A cable chain follows the carriage of a robot track, and we need the part by which the carriage pulls it. The datum is the carriage plate's rear edge and top face, on the chain's centre line. The plate has two M6 threads, 14 mm deep, 12 mm in from the edge and 40 mm to each side. The chain's end piece, 120 mm wide and 40 mm high, lies 51 to 95 mm in from the edge with its underside 72.5 mm up; two M6 screws go down through it, 73 mm in and 51 mm to each side, and need nuts below. The chain leaves rearward over the edge. Another bracket stands 101 mm in. The chain pulls with up to 150 N along the track, in both directions, some millions of times. 150 a year, indoors.

The chain's end has to be held 72.5 mm above the plate, with access to nuts under it and to screws at the plate's edge. A Z of folded sheet gives both: a shelf pointing inward, an upright, and a foot pointing outward. The foot's screws then stand 22 mm from the upright, open to a driver from above until the chain is laid in.

It is laser-cut from 4 mm S235 and bent twice, with 4 mm inside radii. The width is 126 mm, 3 mm more than the chain on each side. The shelf ends level with the chain's end piece, 6 mm short of the next bracket.

The pull acts at the chain's mid-height, 88.5 mm above the foot. That makes 150 · 88.5 = 13.3 Nm at the lower bend, and 40 MPa over 126 x 4 mm, low enough for a load that reverses all the time.

The model, in build123d:

```python
"""Tow bracket, drawn where it stands on the track: the chain's centre line is x = 0, the carriage plate's rear edge y = 430 and its top face z = 401.5; inward is -y."""

from typing import NamedTuple
from build123d import *

DOWN = (Align.CENTER, Align.CENTER, Align.MAX)
CUT = Mode.SUBTRACT
EDGE_BREAK = 0.3  # on cut edges that a hand meets
PITCH = {3: 0.5, 4: 0.7, 5: 0.8, 6: 1, 8: 1.25, 10: 1.5, 12: 1.75, 16: 2}
CORE = {3: 2.5, 4: 3.3, 5: 4.2, 6: 5, 8: 6.8, 10: 8.5, 12: 10.2, 16: 14}
FINE = 1.5  # the pitch of fine threads
CLEAR = {3: 3.4, 4: 4.5, 5: 5.5, 6: 6.6, 8: 9, 10: 11, 12: 13.5, 16: 17.5}
REAM_STOCK, REAM_RUN = 0.3, 2  # the drill is this much smaller and deeper than the reamer


class Holes(NamedTuple):
    """A pattern of like holes: their mouths, and the way out of the metal."""
    at: list
    out: Vector
    d: float
    depth: float
    kind: str = "drill"  # drill, tap, ream, flat, or jig (reamed down to the drill's point)
    blind: bool = False
    head: tuple = ()  # counterbore: diameter, depth
    sink: float = 0  # 90 degree countersink
    fine: bool = False
    run_out: int = 3  # a blind thread's drill goes this many pitches deeper

    @property
    def pitch(self):
        return FINE if self.fine else PITCH[self.d]

    def seats(self, lift=0):
        """Where the screws' heads bear."""
        return [Location(Plane(p + self.out * (lift - (self.head[1] if self.head else 0)), z_dir=self.out)) for p in self.at]

    def facing(self, lift):
        """The seats of a pair of pins, with x along the line between them."""
        return [Location(Plane(p + self.out * lift, x_dir=self.at[1] - self.at[0], z_dir=self.out)) for p in self.at]

    def pilot(self):
        """Diameter and depth of the drill."""
        if self.kind == "tap":
            return self.d - FINE if self.fine else CORE[self.d], self.depth + self.run_out * self.pitch * self.blind
        if self.kind in ("ream", "jig"):
            return round(self.d - REAM_STOCK, 1), self.depth + REAM_RUN * self.blind * (self.kind == "ream")
        return self.d, self.depth


def z_holes(z, way, points, *size, **more):
    return Holes([Vector(x, y, z) for x, y in points], Vector(0, 0, way), *size, **more)


def pierce(*patterns):
    """Cuts the patterns into the part that is being built."""
    for h in patterns:
        with Locations(*[Plane(p, z_dir=h.out) for p in h.at]):
            for d, depth in {(h.d, h.depth), h.pilot(), h.head or (h.d, h.depth)}:
                Cylinder(d / 2, depth, align=DOWN, mode=CUT)
            if h.kind == "jig" or h.kind == "drill" and h.blind:
                with Locations((0, 0, -h.depth)):
                    Cone(0, h.pilot()[0] / 2, 0.3 * h.pilot()[0], align=DOWN, mode=CUT)
            if h.sink:
                Cone(0, h.sink / 2, h.sink / 2, align=DOWN, mode=CUT)


def grid(xs, ys):
    return [(x, y) for x in xs for y in ys]


class Fold(NamedTuple):
    """A folded section: the corners of the face that has the metal on its left, in a plane, and its length about that plane."""
    on: Plane
    corners: list
    t: float
    length: float


def fold_up(f, broken=False):
    """Adds the folded strip; each inside radius is one thickness."""
    pts = [Vector(p) for p in f.corners]
    ways = [(b - a).normalized() for a, b in zip(pts, pts[1:])]
    lefts = [Vector(-w.Y, w.X) * f.t for w in ways]
    back = [pts[0] + lefts[0], *(p + a + b for p, a, b in zip(pts[1:], lefts, lefts[1:])), pts[-1] + lefts[-1]]
    with BuildSketch(f.on) as section:
        Polygon(*[(p.X, p.Y) for p in pts + back[::-1]], align=None)
        for k, (a, b) in enumerate(zip(ways, ways[1:]), 1):
            inner, outer = (back[k], pts[k]) if a.cross(b).Z > 0 else (pts[k], back[k])
            fillet(section.vertices().sort_by_distance(outer)[0], 2 * f.t)
            fillet(section.vertices().sort_by_distance(inner)[0], f.t)
        if broken:  # too long for the tumbler: its free edges are broken by hand before painting
            chamfer([section.vertices().sort_by_distance(side[end])[0] for side in (pts, back) for end in (0, -1)], EDGE_BREAK)
    extrude(section.sketch, f.length / 2, both=True)


BEAM_H = 180
BEAM_Z = 112
BEAM_TOP = BEAM_Z + BEAM_H
CROSS = 100
PAD_T = 15.5
PAD_TOP = BEAM_TOP + PAD_T
SHEET = 2
BLOCK_H = 42
RISER_H = 27.5
RISER_Z = PAD_TOP + BLOCK_H
BEARER = 60
TRAY_Z = BEAM_Z + CROSS + BEARER
CHAIN_W = 120
CHAIN_R = 100
CHAIN_TOWED = 335
CHAIN_Z = TRAY_Z + SHEET
CHAIN_BOLT_X = 51
CHAIN_BOLT_Y = 22
DECK_Y = (-520, 430)
DECK_T = 24.5
DECK_UNDER = RISER_Z + RISER_H
DECK_TOP = DECK_UNDER + DECK_T
BRACKET_T = 4
TOW_Y, TOW_Z = 396, CHAIN_Z + 2 * CHAIN_R
TOW = Fold(Plane.YZ, [(CHAIN_TOWED, TOW_Z - BRACKET_T), (TOW_Y - BRACKET_T, TOW_Z - BRACKET_T), (TOW_Y - BRACKET_T, DECK_TOP), (DECK_Y[1] + 2, DECK_TOP)], BRACKET_T, CHAIN_W + 6)
TOW_FEET = z_holes(DECK_TOP + BRACKET_T, 1, grid([-40, 40], [DECK_Y[1] - 12]), CLEAR[6], BRACKET_T)
TOW_CHAIN = z_holes(TOW_Z, 1, grid([-CHAIN_BOLT_X, CHAIN_BOLT_X], [CHAIN_TOWED + CHAIN_BOLT_Y]), CLEAR[6], BRACKET_T)

with BuildPart() as bracket:
    fold_up(TOW)
    pierce(TOW_FEET, TOW_CHAIN)

result = bracket.part
```
